Inside a tiny servo, the back of a potentiometer faces the parts and solder joints on a circuit board. Something has to keep the two from touching electrically.

- The potentiometer's back is flat and round, 6 mm across. Datum: its centre.
- Three 0.3 mm legs stand out of it at x 2.4, y 0 and ±1.1, and go on to the board; they must stay free for soldering.
- The board's face is 1.6 mm away, and its parts need most of that.
- At most 6 V.
- Put on by hand, with tweezers, before the board goes in. It must stay put without any other fixing.
- 200,000 a year, at next to no cost or weight.

At 6 V almost any unbroken plastic layer insulates, so handling and room decide. I take self-adhesive polyester film, 0.05 mm thick, which uses up hardly any of the 1.6 mm and needs no fixing. It is blanked on a steel-rule die, a cheap tool for so simple an outline.

The shape is a 4 x 4 mm square, which covers the middle of the back; the board's taller parts belong under it. Centred on the back, its edge lies at x 2.0, and the legs begin at x 2.25, so 0.25 mm is left for placing it by hand. A square also fits whichever way round the tweezers pick it up. The corners are rounded to 0.5 mm and reach 2.6 mm from the centre, which keeps them on the 6 mm back, with no point to lift.

CAD program (CadQuery, mm):

```python
"""Insulating film."""

import cadquery as cq

CORNER_R = 0.5
FILM_L, FILM_W, FILM_T = 4, 4, 0.05

film = (
    cq.Workplane("XY")
    .rect(FILM_L, FILM_W)
    .extrude(FILM_T)
    .edges("|Z")
    .fillet(CORNER_R)
)

result = film
```
